A cabinet door has a thin sheet skin on a welded five-sided frame. The piece wanted is the frame's upright on the lock side. Its centre line is 650 mm long between the corners; at the bottom it meets a horizontal rail at 90°, and at the top a sloping rail at an inner angle of 113°, both of the same section. The skin is screwed to its outer face with M6 at 183 and 583 mm above the bottom corner, and the screws can be reached only from outside. A foam strip 8 mm wide, and 8 mm high until it is pressed, is stuck along its inner face. Someone may pull with 400 N at the lock, 380 mm up and 30 mm to the side of the centre line. There is 31.1 mm of depth behind the skin, which includes the foam. Annual quantity: 300.

The pull at the lock bends the upright and twists it too, and a closed tube resists both. I choose 25.4 mm square S235 tube with a 1.5 mm wall, which leaves 5.7 mm of the depth for the pressed foam and gives it a flat seat.

As a beam between its corners it sees 400 × 380 × 270 / 650 = 63 N m. With a modulus of about 1,000 mm³ that is 63 MPa, and it bows by less than 1 mm, so the foam stays pressed.

Each end is sawn to half the angle by which the frame turns there: 45° at the bottom and 33.5° at the top. The faces of equal tubes then meet all round, and the welds close the frame without end caps.

A 1.5 mm wall is too thin for an M6 thread and its inside can't be reached, so two 9 mm holes in the outer wall take blind rivet nuts.

The model, in CadQuery:

```python
"""Lock stile. The origin is on the centre line, halfway between the corners, so the bottom corner is at z = -325.
x points toward the door's middle, and the outer face lies toward -y."""

import math
import cadquery as cq

SLOPE = 23
DOOR_X = (84, 1051)
DOOR_Z = (180, 1044)
DOOR_CREST = 513
DOOR_SCREWS = [(103, 382), (103, 782), (300, 199), (746, 199), (1032, 382), (1032, 782), (746, 1025), (300, 933)]
DOOR_TUBE, DOOR_TUBE_INSET, RIVET_NUT = (25.4, 1.5, 3), 19, (9, 12)  # side, wall, corner; from the opening's edge


def tan(a): return math.tan(math.radians(a))


# The stile's centre line in the door's side view
x0, z0 = DOOR_X[0] + DOOR_TUBE_INSET, DOOR_Z[0] + DOOR_TUBE_INSET
crest = DOOR_CREST + DOOR_TUBE_INSET * tan(SLOPE / 2)
z1 = DOOR_Z[1] - DOOR_TUBE_INSET - (crest - x0) * tan(SLOPE)
length, middle = z1 - z0, (z0 + z1) / 2
mitres = (90 / 2, -(90 - SLOPE) / 2)

side, wall, radius = DOOR_TUBE
bore = (
    cq.Workplane("XY")
    .box(side - 2 * wall, side - 2 * wall, length + 2 * side)
    .edges("|Z").fillet(radius - wall)
)
tube = (
    cq.Workplane("XY")
    .box(side, side, length + 2 * side)
    .edges("|Z").fillet(radius)
    .cut(bore)
)

# Mitred ends
low, high = (side * tan(mitre) for mitre in mitres)
mitred = (
    cq.Workplane("XZ")
    .polyline([
        (-side, -length / 2 - low),
        (side, -length / 2 + low),
        (side, length / 2 + high),
        (-side, length / 2 - high),
    ])
    .close()
    .extrude(side, both=True)
)
tube = tube.intersect(mitred)

# Holes for the skin's rivet nuts, through the outer wall only
holes = (
    cq.Workplane("XZ", origin=(0, -side / 2 - 1, 0))
    .pushPoints([(0, z - middle) for x, z in DOOR_SCREWS if x == x0])
    .circle(RIVET_NUT[0] / 2)
    .extrude(-(wall + 2))
)

result = tube.cut(holes)
```
